The handlebar of a motor tiller spreads into two long arms. Design the cross-member that ties them together, so that the grips don't move separately.
- Datum: midway between the two joints. The joints are on the arms' centre lines, 204 mm to the left and right, at equal height.
- The arms are round steel tube, 22 mm in diameter. Going toward the grips they run backward, rise at about 30° and spread outward by about 12°.
- The member is joined to both arms permanently.
- Load: 150 N downward on one grip, whose end is 185 mm behind the joint, with the other grip free.
- Outdoor use with vibration from a single-cylinder engine.
- 4,000 pieces a year.

Pressing one grip alone tries to twist the cross-member, and a round tube resists twisting with little weight. I choose 16 x 1.5 mm in S235. Even if it took the whole load, 150 N x 0.185 m = 28 Nm on a torsion modulus of 454 mm³ is 61 MPa. That leaves room for vibration at the welds.

The tube isn't straight: it rises and runs back to a bend on each side, 104 mm from the middle, and dips again between them. All bends have a radius of 40 mm, 2.5 times the diameter, which a thin tube takes without wrinkling.

Each end is notched to the arm's 22 mm cylinder at the arm's own angle, so the tube meets it all round and the weld has no gap to fill. It is bent first and notched in a jig, which takes up the bending scatter. Powder coating follows welding.

The part in OpenSCAD (millimetres):

```openscad
// Brace. The datum midway between the two joints is at (0, -657, 913) here; x points right, y forward and z up.

$fn = 96;
eps = 0.01;

function world(x, at = [0, 0]) = [x, at[0], at[1] + axle_z];
function unit(v) = v / norm(v);

axle_z = 150;
handle_d = 22;
handle_half = [world(56, [-450, 552]), world(197, [-622, 742]), world(243, [-842, 874])];
grip_length = 118;
grip_end = 4;
brace_d = 16;
brace_wall = 1.5;
brace_radius = 40;
brace_half = [world(104, [-682, 792]), handle_half[1] + (handle_half[2] - handle_half[1]) * 0.16];
brace_path = concat(
    [for (i = [1, 0]) [-brace_half[i].x, brace_half[i].y, brace_half[i].z]],
    [world(0, [-653, 761])],
    brace_half
);

// Moves the children to a point and turns their z axis along a direction.
module aim(point, direction) {
    translate(point)
        rotate([0, acos(unit(direction).z), atan2(direction.y, direction.x)])
            children();
}

// On a handle tube at the grip's flange: z toward the grip's end.
module grip_place(hand) {
    bend = [hand * handle_half[1].x, handle_half[1].y, handle_half[1].z];
    end = [hand * handle_half[2].x, handle_half[2].y, handle_half[2].z];
    along = unit(end - bend);
    aim(end - along * (grip_length - grip_end), along) children();
}

// The angle that the path turns through at point i, zero at its two ends.
function turn(path, i) =
    i == 0 || i == len(path) - 1
        ? 0
        : acos(unit(path[i] - path[i - 1]) * unit(path[i + 1] - path[i]));

// The length that the bend at point i takes from each leg.
function setback(path, i, radius) = radius * tan(turn(path, i) / 2);

module rod(path, d, radius) {
    // straight legs, which run into the bends by eps
    for (i = [0 : len(path) - 2]) {
        along = unit(path[i + 1] - path[i]);
        start = path[i] + along * setback(path, i, radius);
        end = path[i + 1] - along * setback(path, i + 1, radius);
        aim(start - along * eps, along)
            cylinder(d = d, h = norm(end - start) + 2 * eps);
    }

    // bends
    for (i = [1 : len(path) - 2]) {
        before = unit(path[i] - path[i - 1]);
        after = unit(path[i + 1] - path[i]);
        angle = turn(path, i);
        centre = path[i] + unit(after - before) * radius / cos(angle / 2);
        x = unit(path[i] - before * setback(path, i, radius) - centre);
        z = cross(x, before);
        multmatrix([
            [x.x, before.x, z.x, centre.x],
            [x.y, before.y, z.y, centre.y],
            [x.z, before.z, z.z, centre.z],
            [0, 0, 0, 1]
        ])
            rotate_extrude(angle = angle)
                translate([radius, 0])
                    circle(d = d);
    }
}

difference() {
    rod(brace_path, brace_d, brace_radius);
    rod(brace_path, brace_d - 2 * brace_wall, brace_radius);
    for (hand = [-1, 1])
        grip_place(hand)
            cylinder(d = handle_d, h = 300, center = true);
}
```
